In a robot's wrist, a piston rod leaves its air cylinder through this part, which guides the rod and keeps the air in. Taking the cylinder's floor as datum: below it the aluminium body has a 25 mm H7 bore, 43 mm deep; above it the cylinder is 63 mm wide, an M5 air port enters from the side at 7 mm, and the piston comes down to 14 mm. The chromed rod measures 19.91 mm and slides 38 mm at about 63 mm/s, under 6 bar. The side thrust of the rod's teeth is taken elsewhere. 200 are needed a year.

The part must be a bearing and a seal housing at once. Phosphor bronze runs well on chrome with little grease, and one piece keeps bearing and seal in line; shank and bore are turned and reamed in one chucking.

The shank is 25.04 mm across and 40 mm long, a press fit. Its 36 mm head rests on the cylinder's floor, so 6 bar pushes it home and can't drive it out. Even if air creeps under the head, 0.6 x 177 mm² = 106 N remain. The head is 10 mm high and stays 4 mm under the piston. Around it, 13.5 mm of free space lets air in from the port.

A groove in the head, 4 mm wide and 2.5 mm deep, squeezes a 3 mm O-ring by about 15%. A shallow groove halfway up the shank's upper half stores grease. The bore is reamed to 20 mm; pressing in closes it by about 0.025 mm, which leaves the rod some 0.065 mm of play.

CAD program (FreeCAD, mm):

```python
"""Rod bush. The underside of its head lies on z = 0."""

import FreeCAD as App
import Part
from FreeCAD import Vector

ROD_D = 20
BUSH_D, BUSH_L, BUSH_TIGHT, BUSH_HEAD, GREASE_GROOVE = 25, 40, 0.04, (36, 10), (21.5, 3)  # pressed home on its head, which holds the rod's seal
GROOVE_W = 4
GROOVE_DEPTH = 2.5
LEAD_IN = 0.5
ROD_SEAL_Z = BUSH_HEAD[1] / 2
BUSH_GROOVES = ((ROD_D + 2 * GROOVE_DEPTH, GROOVE_W, ROD_SEAL_Z - GROOVE_W / 2), (*GREASE_GROOVE, -BUSH_L / 4))  # for seal and grease: diameter, width, lower flank


grooves = [Part.makeCylinder(diameter / 2, width, Vector(0, 0, z)) for diameter, width, z in BUSH_GROOVES]

bush = Part.makeCylinder((BUSH_D + BUSH_TIGHT) / 2, BUSH_L, Vector(0, 0, -BUSH_L))
bush = bush.makeChamfer(LEAD_IN, [e for e in bush.Edges if abs(e.CenterOfMass.z + BUSH_L) < 1e-6])
bush = bush.fuse(Part.makeCylinder(BUSH_HEAD[0] / 2, BUSH_HEAD[1])).removeSplitter()
bush = bush.cut(Part.makeCylinder(ROD_D / 2, BUSH_L + BUSH_HEAD[1] + 2, Vector(0, 0, -BUSH_L - 1)))
bore_ends = [e for e in bush.Edges if isinstance(e.Curve, Part.Circle) and abs(e.Curve.Radius - ROD_D / 2) < 1e-6]
bush = bush.makeChamfer(LEAD_IN, bore_ends)
bush = bush.cut(grooves)

result = bush
Part.show(result)
```
